The film carriage of a pallet wrapper needs a door over its rear corner for threading film. Take the upright hinge axis as origin, x aft, y toward the pallet, heights from the carriage floor. Two hinge lugs are welded on inside. The roof, 527 to 532 mm up, has its rear edge at x 11.5 and stops the door; a cover begins at 570 mm. Film enters ahead of x −59 on the side at y −320, and leaves beyond y −20. Rollers inside reach x −5. The slanted face between the points (−23, −320) and (13, −223) carries two snap-in latches, each needing an opening of 26 × 88 mm, at 59 and 468 mm, and a magnet on two M4 screws at 545 and 560 mm, all centred 34 mm along the face from the first point. It hangs 600 mm behind the rear axle, where weight tips the vehicle. 400 a year.

The door is worked by hand and carries only its latches and a magnet, so it can be light. It is 1.5 mm S235, about 2.2 kg, and gets its stiffness from two upright bends of roughly 70° and 20° that wrap it round the corner. The three faces follow the film's two openings and the slanted latch face.

Inside, the rear face lies at x 11.5, against the roof's edge, and clears the rollers by 16.5 mm. The sheet starts 1 mm above the floor, so it swings freely, and ends at 567 mm, 3 mm under the cover. Latch openings and the two 4.5 mm magnet holes are cut in the flat blank, then it is folded, welded to its lugs and powder coated. The free upper corner is rounded to 20 mm, since hands pass there.

The model, in build123d:

```python
"""Door. x runs aft from the rear axle, y from the vehicle's middle, z up from the ground: the hinge axis is at x 590, y 235, and the carriage floor at z 683."""

import math
from build123d import *

Y = Vector(0, 1, 0)
Z = Vector(0, 0, 1)
CUT, KEEP = Mode.SUBTRACT, Mode.INTERSECT
CLEAR = {3: 3.4, 4: 4.5, 5: 5.5, 6: 6.6, 8: 9, 10: 11, 12: 13.5}  # clearance hole for each thread
CAR_REAR = 603
CAR_LEFT = -85
CAR_BEVEL = ((567, CAR_LEFT), (CAR_REAR, 12))
FLOOR_Z = 683
DOOR_T = 1.5
DOOR_TOP = 1250
DOOR_EDGE = (531, 215)
LATCH_IN = 34
LATCH_Z = (742, 1151)
MAGNET_Z = (1228, 1243)


def outline(corners):
    """A face from its corners (u, v), or (u, v, radius) where one is rounded."""
    spots, ends, edges = [Vector(*c[:2]) for c in corners], [], []
    for k, (corner, p) in enumerate(zip(corners, spots)):
        back, on = (spots[k - 1] - p).normalized(), (spots[(k + 1) % len(spots)] - p).normalized()
        radius, half = corner[2] if len(corner) > 2 else 0, math.radians(back.get_angle(on)) / 2
        ends.append((p + back * radius / math.tan(half), p + on * radius / math.tan(half)))
        if radius:
            edges.append(Edge.make_three_point_arc(ends[-1][0], p + (back + on).normalized() * radius * (1 / math.sin(half) - 1), ends[-1][1]))
    edges += [Edge.make_line(a[1], b[0]) for a, b in zip(ends, ends[1:] + ends[:1]) if (a[1] - b[0]).length > 1e-6]
    return Face(Wire.combine(edges)[0])


def strip(path, t, r):
    """The corners of a folded sheet's section: path runs along one face, the metal lies to its left, r is the inside radius."""
    spots = [Vector(*p) for p in path]
    ways = [(b - a).normalized() for a, b in zip(spots, spots[1:])]
    near, far = [], []
    for p, a, b in zip(spots, ways[:1] + ways, ways + ways[-1:]):
        turn, q = a.cross(b).Z, p + Z.cross(a + b) * t / (1 + a.dot(b))
        radii = (0, 0) if abs(turn) < 1e-9 else (r + t, r) if turn > 0 else (r, r + t)
        near.append((p.X, p.Y, radii[0]))
        far.append((q.X, q.Y, radii[1]))
    return near + far[::-1]


def prism(axis, section, low, high, mode=Mode.ADD):
    """Extrudes a section, or its corners, along an axis. Across Z it is drawn in (x, y), across Y in (x, z), across X in (y, z)."""
    plane = axis if isinstance(axis, Plane) else Plane.XY if axis == Z else Plane.XZ if axis == Y else Plane.YZ
    way = plane.z_dir if isinstance(axis, Plane) else axis
    face = outline(section) if isinstance(section, list) else section
    extrude(face.moved(Location(way * low) * plane.location), amount=high - low, dir=way, mode=mode)


def oblong(u0, u1, v0, v1, r=0):
    return [(u0, v0, r), (u1, v0, r), (u1, v1, r), (u0, v1, r)]


def rounds(axis, spots, d, low, high, mode=Mode.ADD):
    """Round bosses along an axis, at spots across it."""
    with BuildSketch() as discs:
        with Locations(*spots):
            Circle(d / 2)
    prism(axis, discs.sketch, low, high, mode)


def holes(axis, spots, d, low=-3000, high=3000):
    rounds(axis, spots, d, low, high, CUT)


BEVEL_WAY = (Vector(*CAR_BEVEL[1]) - Vector(*CAR_BEVEL[0])).normalized()
BEVEL = Plane(Vector(*CAR_BEVEL[0]) + BEVEL_WAY * LATCH_IN, BEVEL_WAY, BEVEL_WAY.cross(Z))  # the door's slanted face, at its latches: y is up, z is outward

with BuildPart() as door:
    prism(Z, strip([(DOOR_EDGE[0], CAR_LEFT), *CAR_BEVEL, (CAR_REAR, DOOR_EDGE[1])], DOOR_T, DOOR_T), FLOOR_Z + 1, DOOR_TOP)
    prism(Y, [(DOOR_EDGE[0], 600), (700, 600), (700, DOOR_TOP), (DOOR_EDGE[0], DOOR_TOP, 20)], -200, 400, KEEP)
    for z in LATCH_Z:
        prism(BEVEL, oblong(-13, 13, z - 44, z + 44, 1), -5, 5, CUT)
    holes(BEVEL, [(0, z) for z in MAGNET_Z], CLEAR[4], -5, 5)

result = door.part
```
